Design the face half of a toy robot's head, 200,000 a year. It closes onto a back half at an upright seam through the neck's axis. Heights are above the floor; other distances are from the axis or the seam.

- The neck turns in a collar of 11.3 mm bore, from height 216.2 to 218.5. Above that the collar widens to 13.3 mm for a friction ring on an 11 mm neck. Five wires, a 2.8 mm bundle, pass through.
- Below the collar, from height 213.6, a fixed wedge stands behind the neck, 7.6 mm from the axis. Its flanks lie 45 deg each side of straight back. They must stop the head at 45 deg each way under 0.45 N m.
- The back half has 2.6 mm holes for 2.3 x 8 mm tapping screws at (±9.6, 226.5), each with a 4.7 mm recess, 1 mm deep from the seam.
- A visor goes in from behind. Its face is 29 x 18 mm, between heights 232 and 250; its flange, 31 x 20.6 mm, is cemented to the inside of the wall.
- An eye board with its mask needs support 6.9 mm forward, at heights 227.4 and 254.2.
- Ear pegs of 4 mm enter from each side on the seam at height 240.
- A crest is cemented on top. Its tongue, 6 mm across and 3 mm thick, enters from above on the seam, down to height 259.3.

The neck is split along the same seam as the head, so half of it is moulded in one piece with the face, and the wires are laid in before the head closes. ABS, injection moulded with 1.6 mm walls, suits both the shell and the slow, hand-turned bearing.

Under the collar the half neck carries a flange of 9.5 mm radius. Its two ends at the seam are the stops: after 45 deg, one of them meets the wedge. The twist gives 0.45 N m / 8.55 mm = 53 N on about 1.9 x 1.95 mm, or 14 MPa, which ABS bears.

A 6.6 mm bore passes the bundle with room to twist. The visor's opening is cut straight through and framed by a raised brow, 1 mm high. Two posts carry the eye board, and two more end in spigots and pilots for screws from behind, so the face shows none. Webs tie these lower posts to the wall. The ear holes and the slot for the crest's tongue lie half in each shell and need no slides.

The model, in build123d:

```python
"""Head front. y is the height above the floor, z runs forward from the seam."""

import math
from bisect import bisect
from functools import cache, partial
from itertools import accumulate
from build123d import *

WALL = 1.6
DRAFT, PIN_DRAFT = 1.5, 0.7
SEAM = 0.1  # each half stands this far off the middle of its seam
LIP_H, LIP_PLAY = 0.8, 0.1  # the stepped lip of a seam, which parts the wall in two
CEMENT = 0.12  # on the diameter of a cemented peg
PILOT_D = 1.8
POST_D = 4.6
PILOT_L = 8
SPIGOT_L = 1


def tan(degrees):
    return math.tan(math.radians(degrees))


def both_sides(half):
    """An outline from its right half, given from bottom to top."""
    half = [(*c, *(0, 1)[len(c) - 2:]) for c in half]
    left = [(-c[0], c[1], c[2], half[max(i - 1, 0)][3]) for i, c in enumerate(half) if c[0]]
    return half + left[::-1]


def flipped(outline):
    return [(-c[0], *c[1:]) for c in outline]


def oblong(x0, x1, y0, y1, r=0):
    return [(x0, y0, r), (x1, y0, r), (x1, y1, r), (x0, y1, r)]


def rim(points, radii):
    """A closed wire through the points, each corner rounded."""
    ends = []
    for i, (p, r) in enumerate(zip(points, radii)):
        a, b = points[i - 1] - p, points[(i + 1) % len(points)] - p
        if not r:
            ends.append((p, None, p))
            continue
        half = math.radians(a.get_angle(b)) / 2
        room = [v.length * (0.48 if radii[j % len(points)] else 0.95) for v, j in ((a, i - 1), (b, i + 1))]
        run = min(r / math.tan(half), *room)
        bulge = run * math.tan(half) * (1 / math.sin(half) - 1)
        a, b = a.normalized(), b.normalized()
        ends.append((p + a * run, p + (a + b).normalized() * bulge, p + b * run))
    edges = []
    for i, (start, middle, end) in enumerate(ends):
        if middle is not None:
            edges.append(Edge.make_three_point_arc(start, middle, end))
        edges.append(Edge.make_line(end, ends[(i + 1) % len(ends)][0]))
    return Wire(edges)


def level(outline, z, inset=0.0, run=0.0, slope=0.0, tilt=(0, 0), foot=0.0):
    """The outline at height z, drawn in by inset, by each side's share of run, and by the draft's slope above foot."""
    cs = [(*c, *(0, 1)[len(c) - 2:]) for c in outline]
    hand = math.copysign(1, sum(a[0] * b[1] - b[0] * a[1] for a, b in zip(cs, cs[1:] + cs[:1])))
    sides = []
    for a, b in zip(cs, cs[1:] + cs[:1]):
        length = math.dist(a[:2], b[:2])
        nx, ny, depth = hand * (a[1] - b[1]) / length, hand * (b[0] - a[0]) / length, inset + a[3] * run + slope * (z - foot)
        sides.append((nx - slope * tilt[0], ny - slope * tilt[1], nx * a[0] + ny * a[1] + depth, depth))
    points, radii = [], []
    for c, (a, b, e, d0), (p, q, f, d1) in zip(cs, sides[-1:] + sides, sides):
        det = a * q - b * p
        x, y = (e * q - b * f) / det, (a * f - e * p) / det
        points.append(Vector(x, y, z + tilt[0] * x + tilt[1] * y))
        radii.append(c[2] and max(c[2] - math.copysign(1, det * hand) * min(d0, d1), 0.4))
    return rim(points, radii)


def pad(outline, top, edge=None, wall=0.0, full=0, base=SEAM, draft=DRAFT, tilt=(0, 0)):
    """The outline raised from base to top with draft. edge (rise, run) bevels the top edge, or rounds it if full is 2 (an ellipse) or more.
    With a wall, it is the room inside, open at the base. tilt slopes the top."""
    at = dict(inset=wall, slope=tan(draft), foot=base)
    wires, top = [level(outline, base - (wall > 0), **at)], top - wall
    if not edge:
        return Solid.make_loft(wires + [level(outline, top, tilt=tilt, **at)], ruled=True)
    rise, run = (max(e - wall * (1 if full else 0.6), 0.3) for e in edge)
    if not full:
        return Solid.make_loft(wires + [level(outline, top - rise, tilt=tilt, **at), level(outline, top, run=run, tilt=tilt, **at)], ruled=True)
    arc = []
    for k in range(7):
        c, s = math.cos(k * math.pi / 12.6), math.sin(k * math.pi / 12.6)
        size = (c ** full + s ** full) ** (-1 / full)
        arc.append(level(outline, top - rise * (1 - (s * size if k < 6 else 1)), run=run * (1 - c * size), tilt=tilt, **at))
    faces = [*Solid.make_loft(wires + arc[:1], ruled=True).faces()[:-2], *Solid.make_loft(arc).faces()[:-2], Face(wires[0]), Face(arc[-1])]
    return Solid(Shell(faces))


def prism(outline, z0, z1, draft=0.0, inset=0.0):
    """The outline, true at z0, run up or down to z1; with draft it narrows on the way."""
    if not draft:
        return Solid.extrude(Face(level(outline, z0, inset)), (0, 0, z1 - z0))
    return Solid.make_loft([level(outline, z0, inset), level(outline, z1, inset + tan(draft) * abs(z1 - z0))], ruled=True)


def turned(profile, at=(0, 0), on=Plane.XY):
    """The profile (radius, height, corner radius) turned about the plane's normal through at."""
    face = Face(rim([Vector(c[0], 0, c[1]) for c in profile], [c[2] if len(c) > 2 else 0 for c in profile]))
    return Solid.revolve(face, 360, Axis.Z).moved(on.location * Pos(*at) * Rot(0, 0, 37))


def peg(d, z0, z1, at=(0, 0), draft=PIN_DRAFT, bore=0.0, on=Plane.XY):
    """A round peg, d across at z0 and narrower by its draft at z1; a tube if it has a bore, which leans the other way."""
    lean = tan(draft) * abs(z1 - z0)
    return turned([(bore / 2, z0), (d / 2, z0), (d / 2 - lean, z1), (bore and bore / 2 + lean, z1)], at, on)


def post(at, z=-2.0, d=POST_D):
    """A post that stands in a shell's room, from z up to the wall."""
    return peg(d, z, 40, at, -PIN_DRAFT)


def spigot(at, reach=SPIGOT_L):
    """The end of a post, which locates in the seat of the other half."""
    r = POST_D / 2 - 0.05
    return turned([(0, 0.6), (r, 0.6), (r - tan(PIN_DRAFT) * (reach + 0.3), 0.3 - reach), (r - 0.35, -reach), (0, -reach)], at)


def pilot(at, z=-SPIGOT_L, depth=PILOT_L, way=1):
    r = PILOT_D / 2
    return turned([(0, z - way), (r + 0.25, z - way), (r + 0.25, z), (r + 0.03, z + way * 0.4), (r + 0.03 - tan(PIN_DRAFT) * depth, z + way * depth), (0, z + way * depth)], at)


def seam_band(skin, outer, inner, z0, z1):
    """What lies between two depths under a shell's outline at the seam, from z0 to z1. skin gives the shell's body for a wall."""
    sheet = Face(level(oblong(-100, 100, -100, 300), 0.3))
    outside, inside = (skin(wall).intersect(sheet).faces().sort_by(SortBy.AREA)[-1].outer_wire() for wall in (outer, inner))
    return Solid.extrude(Face(outside, [inside]), (0, 0, z1 - z0)).moved(Pos(0, 0, z0 - 0.3))


def lip(skin, within=None, wall=WALL):
    """The inner half of a rim, which stands past the seam and locates the other shell."""
    band = seam_band(skin, (wall + LIP_PLAY) / 2, wall - 0.03, -LIP_H, 0.3)
    return band & prism(within, -5, 5) if within else band


ALONG_X = Plane(origin=(0, 0, 0), x_dir=(0, 1, 0), z_dir=(1, 0, 0))
ALONG_Y = Plane(origin=(0, 0, 0), x_dir=(1, 0, 0), z_dir=(0, 1, 0))


def arch(x, half, high, full, lean):
    """A half section at height x of an upright shell: half wide at the seam, high across it, leaning by lean."""
    drop = tan(DRAFT + 0.5) * high
    turns = [k * math.pi / 400 for k in range(401)]
    rise = [math.sin(t) ** (2 / full) if 0 < k < 400 else 0 for k, t in enumerate(turns)]
    fine = [Vector((half - drop * r) * math.copysign(abs(math.cos(t)) ** (2 / full), math.cos(t)), x + lean * high * r, high * r) for t, r in zip(turns, rise)]
    run = [0, *accumulate((b - a).length for a, b in zip(fine, fine[1:]))]
    spots = [(bisect(run, s := run[-1] * k / 14) - 1, s) for k in range(1, 14)]
    points = [fine[0], *(fine[i] + (fine[i + 1] - fine[i]) * ((s - run[i]) / (run[i + 1] - run[i])) for i, s in spots), fine[-1]]
    ways = [Vector(-drop, way * lean * high, way * high).normalized() * (run[-1] / 14) for way in (1, -1)]
    return Wire([Edge.make_spline(points, ways, parameters=list(range(15)), scale=False), Edge.make_line(fine[-1], fine[0])])


@cache
def dome(rows, wall=0.0, count=15):
    """A smooth half shell along y through rows (y, half width, depth, fullness). With a wall it is the room inside; a negative wall gives a layer outside."""
    steps = [math.hypot(b[0] - a[0], max(abs(b[1] - a[1]), abs(b[2] - a[2]))) for a, b in zip(rows, rows[1:])]
    rates = [[(v - u) / h for u, v in zip(a, b)] for a, b, h in zip(rows, rows[1:], steps)]
    slopes = [rates[0], *([2 * p * q / (p + q) if p * q > 0 else 0 for p, q in zip(a, b)] for a, b in zip(rates, rates[1:])), rates[-1]]
    sections, base = [], SEAM - 0.5 * abs(wall) - 0.3 * bool(wall)
    for i in range(count):
        s, k = i * sum(steps) / (count - 1), 0
        while k < len(steps) - 1 and s > steps[k]:
            s, k = s - steps[k], k + 1
        t, h = s / steps[k], steps[k]
        ends = list(zip(rows[k], rows[k + 1], slopes[k], slopes[k + 1]))
        y, half, high, full = [(1 + 2 * t) * (1 - t) ** 2 * a + t * (1 - t) ** 2 * h * p + t * t * (3 - 2 * t) * b + t * t * (t - 1) * h * q for a, b, p, q in ends]
        dy, dw, dh, _ = [6 * t * (t - 1) * (a - b) / h + (1 - t) * (1 - 3 * t) * p + t * (3 * t - 2) * q for a, b, p, q in ends]
        way = 1 - 2 * i / (count - 1)
        rise = max((dw / math.hypot(dy, dw), dh / math.hypot(dy, dh)), key=abs)
        rise += (way - rise) * way ** 8
        half -= wall * (math.hypot(dy, dw) - dw * rise) / dy
        high -= wall * (math.hypot(dy, dh) - dh * rise) / dy
        sections.append(arch(y + wall * rise, half, high - base, full, way * tan(DRAFT)).moved(Pos(0, 0, base)))
    return Solid.make_loft(sections)


NECK_D, NECK_BORE, NECK_FLANGE_Y, NECK_FLANGE_T = 11, 6.6, 215.8, 2.2
NECK_FLANGE_R = {"front": 9.5, "back": 7.2}  # the steps between the two halves meet the stop


def rows_of(table, side):
    return tuple((y, half, front, full) if side == "front" else (y, half, back, min(full, 3.3)) for y, half, front, back, full in table)


def layer(rows, outline, high, z=4):
    """What the outline covers of a shell that stands high over the rows' own."""
    return dome(rows, -high) & prism(outline, z, 45, 1)


HEAD = ((221, 9, 16, 9.5, 2.2), (223, 13, 19.6, 13, 2.2), (228, 17.8, 21, 17.5, 2.1), (236, 20.8, 20.8, 21, 2.2), (244, 21.3, 19.4, 22, 2.3), (251, 19.4, 17.4, 20.8, 2.3), (257, 15.4, 14, 16.8, 2.2), (260.7, 10.4, 9.6, 11, 2.2), (262.2, 5.8, 5.2, 6, 2))
EAR_X = 19.4
EAR_Y = 240
EAR_PEG_D = 4
BROW = both_sides([(4.5, 222.6), (11.5, 225.5, 2), (17.6, 233.5, 2), (18.3, 247, 1), (14, 254.3, 1), (7.4, 252.4), (0, 254, 14)])
BROW_T, VISOR_RIM, CHIN_Z = 1, 0.8, 22.4
CHEEK = ((3, 223.4), (10.8, 226, 2), (16.4, 233.2, 1), (13.5, 232, 1), (6.6, 229.6, 1), (2, 229.2))
VISOR = both_sides([(0, 234.3), (6.4, 232, 1), (12.7, 233.8, 1), (14.5, 244.2, 1), (10, 250, 0.6), (0, 248.2, 30)])
CHIN = both_sides([(4.7, 221.2, 0.5), (2.9, 229.6, 0.5)])
CREST_TONGUE = 3  # half its width
HEAD_SCREWS = ((-9.6, 226.5), (9.6, 226.5))
EYE_BOARD_Z, EYE_SCREWS, EYE_MASK_T = 5.7, ((0, 227.4), (0, 254.2)), 1.2


@cache
def head_skin(side, wall=0.0):
    rows = rows_of(HEAD, side)
    skin = dome(rows, wall)
    if side == "front" and not wall:
        surround = layer(rows, BROW, BROW_T).fuse(*(layer(rows, turn(CHEEK), BROW_T + 0.6) for turn in (list, flipped)))
        skin = skin.fuse(surround.cut(prism(VISOR, 3, 30, -1, -VISOR_RIM)), pad(CHIN, CHIN_Z, (0.8, 1), base=9, draft=1))
    return skin & prism(oblong(wall - EAR_X, EAR_X - wall, 200, 280), -3, 40, 1)


def neck_stub(side):
    top, r, flange = HEAD[0][0] + 1, NECK_D / 2, NECK_FLANGE_R[side]
    low = NECK_FLANGE_Y - NECK_FLANGE_T
    stub = turned([(0, top), (r, top), (r, NECK_FLANGE_Y), (flange, NECK_FLANGE_Y - 0.1), (flange, low + 0.15), (0, low - 0.2)], on=ALONG_Y)
    return stub & prism(oblong(-20, 20, 200, 230), SEAM, 20)


def head_notches(grow=0.0):
    return [peg(NECK_BORE + 2 * grow, 210, HEAD[0][0] + 3, draft=0, on=ALONG_Y), prism(oblong(-CREST_TONGUE - 0.08, CREST_TONGUE + 0.08, 258, 266), -2, 1.55 + grow, 0, -grow),
            *(peg(EAR_PEG_D + CEMENT + 2 * grow, way * 16, way * 22, (EAR_Y, 0), 0, on=ALONG_X) for way in (1, -1))]


def head_webs():
    return [prism([(x - math.copysign(1.6, x), y - 1.6), (x + math.copysign(1.6, x), y + 1.6), (x + math.copysign(9, x), y - 3), (x + math.copysign(2, x), y - 8)], -2, 30, -PIN_DRAFT) for x, y in HEAD_SCREWS]


inside = [*(post(p) for p in HEAD_SCREWS), *head_webs(), *(post(p, EYE_BOARD_Z + EYE_MASK_T) for p in EYE_SCREWS)]
with BuildPart() as shell:
    add(head_skin("front"))
    add(neck_stub("front"))
    add(head_skin("front", WALL).cut(*inside), mode=Mode.SUBTRACT)
    add([lip(partial(head_skin, "front")), *(spigot(p) for p in HEAD_SCREWS)])
    add([*head_notches(), prism(VISOR, 7.5, 30), *(pilot(p) for p in HEAD_SCREWS), *(pilot(p, EYE_BOARD_Z + EYE_MASK_T, 6.3) for p in EYE_SCREWS)], mode=Mode.SUBTRACT)

result = shell.part
```
